- Joins the top of a gas spring to the underside of a centrifuge's lid.
- Datum: on the lid plate's underside, at the inner face of the spring's eye; x points outward, z up.
- Spring: eye 10 mm wide and 16 across, on an 8 mm shoulder screw with an M6 thread, axis along x at z −20. It pushes up with 624 N when the lid is shut and with 480 N when it is open, and swings as the lid opens by 70°. Its tube is 18 mm across and starts 15 mm from the eye's axis.
- Lid plate: 3 mm stainless steel, flat from x 0 inward to −60, able to take captive nuts on top.
- Deck: 10 mm below the lid plate when shut, with a slot for the spring from x −13 outward, 50 mm long in y.
- 400 a year.

The spring pushes upward, so an angle that lies against the lid plate takes most of the force in contact. I fold it from 4.8 mm S235 and zinc plate it.

The upright is 24 mm wide and rounded at its end. The eye's middle is 7.4 mm from the middle of the sheet, so 624 N bends it with 4.6 N m, at about 51 MPa. Where the bend leaves the lid plate the lever is 14.8 mm, which makes 9.2 N m and about 102 MPa, the most in the part and well under the steel's 235. The sheet also takes the M6 thread, which saves a nut inside the deck's slot.

The force acts outboard of the bend and tries to lever the inner end off the lid. Two M5 screws hold it, at 23 and 40 mm from the eye's face. The far one has the longer lever and sees only about 250 N while the lid is shut. With the lid open by 70° the spring pushes mostly along the lid plate, with 450 N across the bracket. That loads the near screw with 1.2 kN sideways, or 84 MPa in shear, and pulls on the two together with about 590 N. M5 bears this, but friction alone may not: the bracket can then turn by the play of its holes, about 1 mm at the eye. Such slip works screws loose, so both go in with threadlocker.

Height is tight between lid and deck. Sheet and low button heads add up to 7.5 mm of the 10, so the lid closes freely.

CAD program (CadQuery, mm):

```python
"""Strut bracket."""

import cadquery as cq

T5 = 4.76
BEND = 5  # inside bend radius
CLEAR = 5.5  # clearance holes
Z_LID = 886
STRUT_TOP = 866
STRUT_SCREWS = (23, 40)

k, drop = T5 + BEND, Z_LID - STRUT_TOP
end = -STRUT_SCREWS[1] - 9

# bent strip, seen from the side
part = (
    cq.Workplane("XZ")
    .moveTo(end, 0)
    .lineTo(-k, 0)
    .tangentArcPoint((0, -k), relative=False)
    .lineTo(0, -drop)
    .lineTo(-T5, -drop)
    .lineTo(-T5, -k)
    .tangentArcPoint((-k, -T5), relative=False)
    .lineTo(end, -T5)
    .close()
    .extrude(12, both=True)
)

# round end of the flange and its hole
part = (
    part.copyWorkplane(cq.Workplane("YZ"))
    .moveTo(-12, -drop)
    .threePointArc((0, -drop - 12), (12, -drop))
    .close()
    .extrude(-T5)
    .pushPoints([(0, -drop)])
    .hole(6, T5)
)

# strut screws
part = (
    part.copyWorkplane(cq.Workplane("XY"))
    .pushPoints([(-x, 0) for x in STRUT_SCREWS])
    .hole(CLEAR, T5)
)

result = part
```
